The pen of a haptic arm turns about its own length on this shaft. Heights count from the bottom of the pen's socket, which is 5.2 mm deep and 7.04 mm round, with two flats 5.24 mm apart. The housing starts at 5.5 mm. It holds 4 x 8 x 3 mm bearings from 8.9 and from 18.5 mm, and between them, from 14.4 to 17.4 mm, an angle sensor with a 4 mm rotor bore that has a flat 1.66 mm from the axis. The sensor reads 340 degrees, and is in mid-range when that flat lies 90 degrees counterclockwise from the housing's stop lug, seen from the pen. Up to 8.8 mm the housing is open to 5 mm radius, apart from a stop lug that begins at 4.05 mm radius. The pen must turn 335 degrees between stops and take 0.35 N m there. Four 0.4 mm wires pass along the axis and twist as the pen turns. The shaft must end before 24.9 mm. Lifting the device by the pen puts 28 N on it, 27 mm outside the housing. 1,000 a year.

Wires through the middle and a stop outside leave little metal, so I choose 303 stainless, turned, drilled from both ends and then milled.

The 2.1 mm bore passes the four wires with room to twist. The 7 mm head has flats 5.2 mm apart and is glued in the socket, so torque doesn't rest on glue alone. Behind it comes a 4.9 mm neck. The weakest place is the journal at the first bearing, which sees 28 x 32 / 5.8, or about 155 MPa, when the device is lifted.

The travel leaves 25 degrees, or 1.9 mm of arc at 4.4 mm radius, for tooth and lug together. The tooth is therefore only 0.9 mm wide. It takes 0.35 / 0.0044 = 80 N, and 0.75 mm root radii spread it into a 6.6 mm hub.

The 3.99 mm journal slips into both bearings. A clip in a 3.2 mm groove, just past the second, keeps them on, and a flat turns the sensor's rotor. Seen from the pen, it lies 90 degrees clockwise from the tooth, which centres the travel in the sensor's range with 2.5 degrees to spare at each end. The shaft ends at 23 mm.

CAD program (OpenSCAD, mm):

```openscad
// Roll shaft.

$fn = 96;
eps = 0.1;

WRIST_BEARING = [4, 8, 3];  // bore, outside, width
SLIP = 0.01;

head = [0, 5.2];
head_d = 7;
flats = 5.2;
tooth = [5.9, 8.5];
tooth_r = 4.75;
tooth_w = 0.9;
hub_r = 3.3;
root = 0.75;
bearings = [8.9, 18.5];
pot = 14.4;
keyed = 90;
length = 23;
bore = 2.1;

PIN_D = WRIST_BEARING[0];
PIN_COLLAR = 4.9;
PIN_FLAT = 1.65;
PIN_CLIP = [3.2, 7, 0.6];  // DIN 6799 3.2: groove, outside, thickness
PIN_CLIP_SLOT = 0.7;
PIN_R = (PIN_D - SLIP) / 2;

past_bearings = bearings[1] + WRIST_BEARING[2];
groove_top = past_bearings + PIN_CLIP[2];
countersink = bore + 0.8;

// The wrist shaft as it is turned.
module turned_pin() {
    rotate_extrude()
        polygon([
            [0, head[0]],
            [head_d / 2 - 0.3, head[0]],
            [head_d / 2, head[0] + 0.3],
            [head_d / 2, head[1]],
            [PIN_COLLAR / 2, head[1]],
            [PIN_COLLAR / 2, tooth[0]],
            [hub_r, tooth[0]],
            [hub_r, tooth[1]],
            [PIN_COLLAR / 2, tooth[1]],
            [PIN_COLLAR / 2, bearings[0]],
            [PIN_R, bearings[0]],
            [PIN_R, groove_top - PIN_CLIP_SLOT],
            [PIN_CLIP[0] / 2, groove_top - PIN_CLIP_SLOT],
            [PIN_CLIP[0] / 2, groove_top],
            [PIN_R, groove_top],
            [PIN_R, length - 0.2],
            [PIN_R - 0.2, length],
            [0, length]
        ]);
}

// The tooth, with its roots rounded into the hub.
module tooth_profile() {
    root_y = tooth_w / 2 + root;
    root_x = sqrt(pow(hub_r + root, 2) - pow(root_y, 2));
    intersection() {
        difference() {
            polygon([
                [0, 0],
                [root_x, -root_y],
                [root_x, -tooth_w / 2],
                [tooth_r + 1, -tooth_w / 2],
                [tooth_r + 1, tooth_w / 2],
                [root_x, tooth_w / 2],
                [root_x, root_y]
            ]);
            for (side = [-1, 1])
                translate([root_x, side * root_y])
                    circle(root);
        }
        circle(tooth_r);
    }
}

// The countersink that eases a mouth of the bore, from a face at z = 0 upwards.
module eased_mouth() {
    translate([0, 0, -eps])
        cylinder(h = countersink / 2 + eps, r1 = countersink / 2 + eps, r2 = 0);
}

// The way of the wires, with eased mouths.
module pin_bores() {
    translate([0, 0, -eps])
        cylinder(h = length + 2 * eps, d = bore);
    eased_mouth();
    translate([0, 0, length])
        mirror([0, 0, 1])
            eased_mouth();
}

module wrist_shaft() {
    difference() {
        union() {
            turned_pin();
            translate([0, 0, tooth[0]])
                linear_extrude(tooth[1] - tooth[0])
                    tooth_profile();
        }
        // flats of the head
        for (side = [0, 180])
            rotate([0, 0, side])
                translate([flats / 2, -5, -eps])
                    cube([head_d - flats / 2, 10, head[1] + 2 * eps]);
        // flat of the keyed end
        rotate([0, 0, keyed])
            translate([PIN_FLAT, -PIN_D / 2 - eps, pot - 0.1])
                cube([PIN_D - PIN_FLAT, PIN_D + 2 * eps, length - pot + 0.1 + eps]);
        pin_bores();
    }
}

wrist_shaft();
```
